Where the lead leaves a small servo, it needs something to close the hole and to keep a tug away from the solder joints.

- The lead is flat: three PVC-covered cores side by side, each 1.2 mm across.
- It passes through a notch in the end wall of the plastic case. The notch is 5.4 mm wide, and the wall there is 1.1 mm thick.
- The notch is open at the bottom during assembly. The bottom cover then closes it to a height of 2.8 mm.
- The lead is tugged and bent by hand, mostly straight outwards.
- The servo passes through a mounting opening that leaves 1.5 mm beyond the case's end.
- Dry use; 50,000 a year.

A separate sleeve could slip along the lead, so this one is moulded onto it in TPU, which bonds to the PVC of the cores. The lead lies through the mould, and the volume justifies the tool.

Two side grooves, 1.2 mm wide, leave a neck of 5.4 mm, so the grommet slides up into the open notch and straddles the wall. It is 3.2 mm high when free. The closed case squeezes it to 2.8 mm, an eighth, which fills the gap and holds it still.

A tug is taken by the inner flange. It is 8 mm wide, so it overlaps the wall by 1.3 mm on each side, and it is 0.9 mm thick. The outer end only has to cover the notch and is narrower, at 6.6 mm. It stands 1.1 mm beyond the case's end and so clears the mounting opening. The corners are rounded.

The part in build123d (millimetres):

```python
"""Grommet. A strain relief moulded onto the lead; it slides into the middle case's notch by its two grooves; x = 0 is the case's end"""

from build123d import *

WALL = 1.2
PLAY = 0.05  # a side in seats
CORE_D = 1.2
GROMMET_W, GROMMET_NECK_W, GROMMET_H, GROMMET_OUT, GROMMET_IN, GROMMET_R = 6.6, 5.4, 3.2, 1.1, 0.9, 0.3
GROMMET_FLANGE_W = 8  # inside the case, where it takes a pull on the lead

with BuildPart() as grommet:
    with BuildSketch():
        with Locations((-GROMMET_OUT, 0)):
            RectangleRounded(GROMMET_OUT + WALL + PLAY + GROMMET_IN, GROMMET_W, GROMMET_R, align=(Align.MIN, Align.CENTER))
        with Locations((PLAY, 0)), GridLocations(0, GROMMET_W, 1, 2):
            Rectangle(WALL, GROMMET_W - GROMMET_NECK_W, align=(Align.MIN, Align.CENTER), mode=Mode.SUBTRACT)
        with Locations((WALL + PLAY, 0)):
            RectangleRounded(GROMMET_IN, GROMMET_FLANGE_W, GROMMET_R, align=(Align.MIN, Align.CENTER))
    extrude(amount=GROMMET_H / 2, both=True)
    with BuildSketch(Plane.YZ):
        SlotOverall(3 * CORE_D, CORE_D)
    extrude(amount=GROMMET_W, both=True, mode=Mode.SUBTRACT)

result = grommet.part
```
